The motor and encoder cables of a welding robot's last three axes are parted on top of its elbow. A bracket there holds six sockets.

Datum: the elbow's axis; x points to the rear, z up, y across.
- Pad: milled, at z = 358, x from −234 to −188, with M8 threads at x = −212, y = −35, 10 and 55.
- Sockets: three with a nose of 28, flange 38 square, M3 at a pitch of 30; three with a nose of 16, flange 28, M3 at 21. They face forward near x = 0, are set in from behind, and need finger room round each plug.
- Cables loop below into the hollow forearm joint: keep clear under z = 380 from x = −110 to the rear.
- Sockets, plugs and cable ends weigh about 3 kg and are shaken at up to 5 g.

The sockets stand about 210 mm behind the only place to screw to, so the part is a cantilever with a wall at its end. One strip of 5 mm mild steel, 128 wide, does it with three bends.

The foot lies on the pad under three screws. The strip then slopes up, so its underside runs level at 383.5, over the cables. At x = 2 it turns up into a wall that ends at 484.

3 kg at 5 g is 150 N, and the strip's own 1.5 kg behind the screws adds 74 N, on average 134 mm from them. Shaken upward, the strip lifts off the pad and bends most at the row of screws, 214 mm from the sockets, where three holes of 9 leave 101 of its width. That gives (150 × 214 + 74 × 134) / (101 × 5² / 6) = 100 MPa, under half the 235 of the steel.

On the wall, large and small sockets alternate in two rows, 40 apart both ways. No two large plugs are direct neighbours, which leaves room for fingers. The holes are 1 mm over the noses; the flange holes are drilled. The level part also has four holes of 6.6.

CAD program (build123d, mm):

```python
"""Connector shelf."""

import math
from typing import NamedTuple
from build123d import *

X, Y, Z = Vector(1, 0, 0), Vector(0, 1, 0), Vector(0, 0, 1)
GROUND = Location()
LEAD = 0.8  # lead-in chamfer of seats, spigots and open holes
CLEARANCE = {3: 3.4, 4: 4.5, 5: 5.5, 6: 6.6, 8: 9, 10: 11, 12: 13.5, 16: 17.5}
PLATE = 5


def at(x, y, z, way=Z, spin=0):
    """A place whose z points along way."""
    return Location(Plane((x, y, z), x_dir=Y if abs(way.X) > 0.9 else X - way * way.X, z_dir=way)) * Rot(0, 0, spin)


def polar(r, angle):
    return r * math.cos(math.radians(angle)), r * math.sin(math.radians(angle))


def circle(r, count, start=0):
    return [polar(r, start + 360 * k / count) for k in range(count)]


def grid(xs, ys):
    return [(x, y) for x in xs for y in ys]


def on(place, spots, z=0):
    return [place * Pos(x, y, z) for x, y in spots]


def side(y):
    """The plane across Y in which outlines are given as (x, z); its z points to the near side."""
    return at(0, y, 0, -Y)


def outline(corners):
    """A face from corners (x, y) or (x, y, radius)."""
    edges, ends = [], []
    for k, corner in enumerate(corners):
        before, here, after = (Vector(*c[:2]) for c in (corners[k - 1], corner, corners[(k + 1) % len(corners)]))
        if len(corner) < 3 or not corner[2]:
            ends.append((here, here))
            continue
        a, b = (before - here).normalized(), (after - here).normalized()
        half = math.radians(a.get_angle(b)) / 2
        run = corner[2] / math.tan(half)
        ends.append((here + a * run, here + b * run))
        edges.append(Edge.make_three_point_arc(ends[-1][0], here + (a + b).normalized() * corner[2] * (1 / math.sin(half) - 1), ends[-1][1]))
    edges += [Edge.make_line(p[1], q[0]) for p, q in zip(ends, ends[1:] + ends[:1]) if (p[1] - q[0]).length > 1e-6]
    face = Face(Wire(edges))
    return face if face.normal_at().Z > 0 else -face


def slab(sketch, z0, z1, place=GROUND, edge=(0, 0)):
    """An outline extruded from z0 to z1, with its lower and upper edges rounded."""
    face = sketch if isinstance(sketch, Face) else outline(sketch)
    solid = Solid.extrude(face.moved(Pos(0, 0, z0)), (0, 0, z1 - z0))
    for radius, end in zip(edge, (0, -1)):
        if radius:
            solid = solid.fillet(radius, solid.faces().filter_by(Plane.XY).sort_by(Axis.Z)[end].edges())
    return solid.moved(place)


def turned(profile, place=GROUND):
    """A profile of (r, z) corners revolved about z."""
    return Solid.revolve(outline(profile).moved(Location(Plane.XZ)), 360, Axis.Z).moved(place)


def rod(d, z0, z1, place=GROUND, edge=0, bore=0):
    return turned([(bore / 2, z0), (d / 2, z0), (d / 2, z1, edge), (bore / 2, z1)], place)


def cut(*tools):
    add(list(tools), mode=Mode.SUBTRACT)


class Bore(NamedTuple):
    """A drilled hole, into the work against its place's z: tapped, reamed or with a flat floor."""

    place: Location
    d: float
    depth: float
    tap: float = 0
    thread: float = 0
    pitch: float = 0
    flat: bool = False
    ream: bool = False
    above: float = 0  # how far the work may stand over the place
    lead: bool = False

    def solid(self):
        r, point = self.d / 2, 0 if self.flat else 0.3 * self.d
        outer = self.tap / 2 or r
        mouth = [(outer + LEAD, self.above), (outer, self.above - LEAD)] if self.lead else [(outer, self.above)]
        thread = [(outer, -self.thread), (r, -self.thread)] if self.tap else []
        return turned([(0, self.above), *mouth, *thread, (r, -self.depth), (0, -self.depth - point)], self.place)


def drilled(places, d, depth, **how):
    return [Bore(p, d, depth, **how) for p in places]


def machine(seats, bores):
    """Cuts a piece's milled faces, if it has any, and its holes."""
    for seat in seats:
        cut(seat.solid())
    cut(*(bore.solid() for bore in bores))


class Fold(NamedTuple):
    """Bent sheet: its thickness, its middle line across the bends, and the plane of that line."""

    t: float
    path: list
    place: Location = GROUND

    @property
    def radius(self):
        return self.t if self.t < 3 else 1.2 * self.t

    def solid(self, z0, z1):
        points = [Vector(*p) for p in self.path]
        ways = [(b - a).normalized() for a, b in zip(points, points[1:])]
        faces = {1: [], -1: []}
        for point, a, b in zip(points, ways[:1] + ways, ways + ways[-1:]):
            out, turn = Z.cross(a + b) * (self.t / 2 / (1 + a.dot(b))), round(a.cross(b).Z, 6)
            for hand, corners in faces.items():
                corners.append((*tuple(point + out * hand)[:2], turn and self.radius + self.t * (turn * hand < 0)))
        return slab(faces[1] + faces[-1][::-1], z0, z1, self.place)


class Motor(NamedTuple):
    """AC servo motor. Its flange face lies at z = 0, the shaft points to +z, the sockets to +y."""

    name: str
    bought: str
    square: float
    pilot: float
    pcd: float
    screw: tuple  # thread, length
    flange: float
    length: float  # flange face to the end of the brake housing
    cap: tuple  # encoder cap: across, high
    shaft: tuple  # across, long
    key: tuple  # DIN 6885: wide, proud of the shaft
    draw: int  # thread in the shaft's end
    bearing: tuple  # bore, outside, width
    plug: float
    box: tuple  # the two ends of the power socket's box
    torque: float  # rated, N m
    grams: tuple  # the mass of each of its parts

    @property
    def holes(self):
        return circle(self.pcd / 2, 4, 45)

    @property
    def cord(self):
        """Of the O-ring round its pilot."""
        return 2 if self.square > 100 else 1.5


LARGE = Motor("Large motor", "AC servo motor 5.5 kW 200 V 42 A, 1500 rpm rated and 4000 at most, 180 flange, short shaft, with 24 V brake of 72 N m and absolute encoder",
              180, 114.3, 200, (12, 35), 20, 229, (124, 36), (35, 60), (10, 3), 12, (40, 80, 18), 58, (-160, -100), 35, (11200, 10600, 5600, 270, 190, 2000, 260, 340, 10))
SMALL = Motor("Small motor", "AC servo motor 2.5 kW 200 V 16 A, 3000 rpm rated and 5000 at most, 100 flange, with 24 V brake of 12 N m and absolute encoder",
              100, 95, 115, (8, 22), 12, 146, (86, 34), (22, 45), (6, 2.5), 8, (25, 47, 12), 28, (-100, -40), 7.96, (2700, 2000, 1400, 54, 42, 900, 70, 150, 7))
SHELF_AT = at(-212, 10, 358)
SHELF_SCREWS = grid((0,), (-45, 0, 45))
SIGNAL = 16  # thread of an encoder plug
ENCODERS, WELD = 40, 50  # noses of the socket that all six encoders share, and of the weld current's
SHELLS = {LARGE.plug: (70, 56, 4), WELD: (64, 50, 4), ENCODERS: (52, 42, 4), SMALL.plug: (38, 30, 3), SIGNAL: (28, 21, 3)}  # by the nose: the square flange, the pitch of its screws, their thread


class Socket(NamedTuple):
    """A flanged socket, screwed behind a plate. No two of one nose have the same code, so each takes only its own plug (IEC 60204-1, 13.4.5)."""

    d: float
    code: int
    spot: tuple

    @property
    def screw(self):
        return SHELLS[self.d][2]

    @property
    def holes(self):
        """About its own middle."""
        return grid(*[(-SHELLS[self.d][1] / 2, SHELLS[self.d][1] / 2)] * 2)


def through(places, m, thick):
    """Screw holes cut in a bent piece."""
    return [rod(CLEARANCE[m], -1, thick + 1, p) for p in places]


def socket_screws(back, sockets, m):
    """On the face of the plate whose back is given."""
    return [p for s in sockets.values() if s.screw == m for p in on(back * Pos(*s.spot), s.holes, PLATE)]


def socket_bores(back, sockets):
    return [b for m in (3, 4) for b in drilled(socket_screws(back, sockets, m), CLEARANCE[m], PLATE + 1)]


def cut_outs(sockets):
    return [([s.spot], s.d + 1) for s in sockets.values()]


SHELF_UP, SHELF_END, SHELF_TOP, SHELF_Y = 386, 2, 484, (-52, 76)
SHELF_WALL = at(SHELF_END + PLATE / 2, 0, 440, -X)  # its back
SHELF_SOCKETS = {f"J{code + 3} {kind}": Socket(d, code, (y, 20 * hand * (-1) ** code)) for kind, d, hand in (("power", SMALL.plug, 1), ("encoder", SIGNAL, -1)) for code, y in enumerate((52, 12, -28), 1)}
SHELF_BORES = socket_bores(SHELF_WALL, SHELF_SOCKETS)

x, _, z = SHELF_AT.position
with BuildPart() as shelf:
    add(Fold(PLATE, [(x - 18, z + PLATE / 2), (-170, z + PLATE / 2), (-120, SHELF_UP), (SHELF_END, SHELF_UP), (SHELF_END, SHELF_TOP)], side(0)).solid(-SHELF_Y[1], -SHELF_Y[0]))
    cut(*through(on(SHELF_AT, SHELF_SCREWS), 8, PLATE), *(rod(d, -1, PLATE + 1, p) for spots, d in cut_outs(SHELF_SOCKETS) for p in on(SHELF_WALL, spots)))
    cut(*through(on(at(0, 0, SHELF_UP - PLATE / 2), grid((-96, -28), (-32, 56))), 6, PLATE))
    machine([], SHELF_BORES)

result = shelf.part
```
